Brace the upright tube of a desk robot from the rear slope of its pedestal. Datum: pedestal axis at table level, y to the rear, z up.
- Tube: 20 mm square, rear face at y = 20. An M4 bolt comes through from the front at z = 138 and stands out 7 mm.
- Pedestal slope (radius, height): 37.5, 64; 45, 50; 55, 36.5; 70, 25; 87, 17.3.
- Pedestal cap: 72 mm across, from z = 75 to 83, with a block on it that reaches back to y = 25 and up to z = 92.
- Pedestal seats: two at x = ±8, y = 69, z = 18, in wells 9.8 mm wide that allow 1.2 mm of movement fore and aft. M3 screws come from below and stand 4.5 mm above the seats.
- Another bolt head sits on the tube's rear at z = 116, on a 19 x 12 x 3 mm plate slid in from the side. The bolt, with a head 7 mm across, and its key come from behind when the brace is already in place.
- Load: 14 N fore or aft at the upper bolt.
- Visible from behind; five a year.

Five a year, with a curved back and a foot that follows a flare, points to sintered PA12. It is printed on its side and left white.

I make it a channel 30 mm wide, open toward the tube, with 2.5 mm sides and a back that measures 3 mm fore and aft. The top is solid from z = 126 to 147 and holds a brass M4 insert for the bolt. The heel is solid too, where the load enters the pedestal.

Two 9 mm posts reach down the wells to the seats and carry M3 inserts. The wells' slots let the part settle against the tube first and be screwed down afterwards, so it does not bend the tube. Elsewhere the underside keeps 1.2 mm off the slope, so only the seats touch.

At the other bolt the channel's front edges stand 12 mm or more behind the tube, which lets the plate in from the side. An 8 mm hole through the back lets the bolt and its key in.

CAD program (CadQuery, mm):

```python
"""Rear support. A channel that braces the spine from the pedestal's rear slope. Its frame is the pedestal's."""

import math
import cadquery as cq

M4_WELL = 8
M3_INSERT = (4, 5)
M4_INSERT = (5.6, 5.8)
BOLT_L = 30
WALL = 2.5
SPINE_Y = 10
PEDESTAL_R = 104
PEDESTAL_H = 75
RIM_TOP = 12.5
FLARE = [(33, PEDESTAL_H), (37.5, 64), (45, 50), (55, 36.5), (70, 25), (87, 17.3), (PEDESTAL_R, RIM_TOP)]  # radius, height
SUPPORT_W, SUPPORT_SEAT, SUPPORT_BOLT_Z = 30, 18, 138
SUPPORT_FEET = [(-8, 69), (8, 69)]
SUPPORT_FOOT_D = 9
SUPPORT_BACK = [(83, 14), (77, 58), (60, 104), (32, 147)]  # y, z
SUPPORT_FRONT = [(32, 122), (39, 95), (39, 14)]
SUPPORT_HEEL, SUPPORT_GAP = (62, 34), 1.2  # corner of the solid heel and the gap to the flare
SPINE_W = 20
SPINE_BACK = SPINE_Y + SPINE_W / 2
BRIDGE = (19, 12, 3)  # steel plate under a bolt's head; it bears on the tube's side walls
BOLT_HOLE = BOLT_L - BRIDGE[2] - SPINE_W + 1  # deep, beyond the tube
TABLET_Z = 100
CLIP_BOLT = 16


def inset(rows, depth):
    """A profile (radius, height), listed from the top down, moved inward square to itself."""
    moved = []
    for k, (r, z) in enumerate(rows):
        (r0, z0), (r1, z1) = rows[max(k - 1, 0)], rows[min(k + 1, len(rows) - 1)]
        slope = math.atan2(z0 - z1, r1 - r0)
        moved.append((r - depth * math.sin(slope), z - depth * math.cos(slope)))
    return moved


def filled(rows, depth):
    """All that lies inside a profile, from this depth under it."""
    skin = inset(rows, depth)
    return (
        cq.Workplane("XZ")
        .moveTo(0, skin[0][1])
        .lineTo(*skin[0])
        .spline(skin[1:], includeCurrent=True)
        .lineTo(0, skin[-1][1])
        .close()
        .revolve(360, (0, 0), (0, 1))
    )


top = SUPPORT_BACK[-1][1]
body = (
    cq.Workplane("YZ")
    .moveTo(*SUPPORT_BACK[0])
    .spline(SUPPORT_BACK[1:], includeCurrent=True)
    .lineTo(SPINE_BACK, top)
    .lineTo(SPINE_BACK, SUPPORT_BOLT_Z - 9)
    .polyline(SUPPORT_FRONT, includeCurrent=True)
    .close()
    .extrude(SUPPORT_W / 2, both=True)
    .faces("<X or >X")
    .edges("%BSPLINE")
    .fillet(3)
)

back = [(y - 3, z) for y, z in SUPPORT_BACK]
limit = cq.Workplane("XY").box(SUPPORT_W, PEDESTAL_R, PEDESTAL_H, centered=(True, False, False))
channel = (
    cq.Workplane("YZ")
    .moveTo(*back[0])
    .spline(back[1:], includeCurrent=True)
    .lineTo(SPINE_BACK, top)
    .lineTo(SPINE_BACK, SUPPORT_BACK[0][1])
    .close()
    .extrude(SUPPORT_W / 2 - WALL, both=True)
    .cut(limit.translate((0, 0, SUPPORT_BOLT_Z - 12)))
    .cut(limit.translate((0, SUPPORT_HEEL[0], SUPPORT_HEEL[1] - PEDESTAL_H)))
)

below = cq.Workplane("XY").box(2 * SUPPORT_W, PEDESTAL_R, SUPPORT_SEAT, centered=(True, False, False))
body = body.cut(channel).cut(filled(FLARE, -SUPPORT_GAP)).cut(below)

# bosses that end at the seats; each insert has room beyond it for the screw's tip
feet = cq.Workplane("XY", origin=(0, 0, SUPPORT_SEAT)).pushPoints(SUPPORT_FEET)
body = body.union(feet.circle(SUPPORT_FOOT_D / 2).extrude(SUPPORT_HEEL[1] - SUPPORT_SEAT - 2))
body = body.cut(feet.circle(M3_INSERT[0] / 2).extrude(M3_INSERT[1] + 1.5))

bolt = cq.Workplane("XZ", origin=(0, SPINE_BACK, SUPPORT_BOLT_Z)).circle(M4_INSERT[0] / 2).extrude(-BOLT_HOLE)
# the way in for the other bolt, at z = 116, and its key
well = cq.Workplane("XZ", origin=(0, SPINE_BACK, TABLET_Z + CLIP_BOLT)).circle(M4_WELL / 2).extrude(-PEDESTAL_R)

result = body.cut(bolt).cut(well)
```
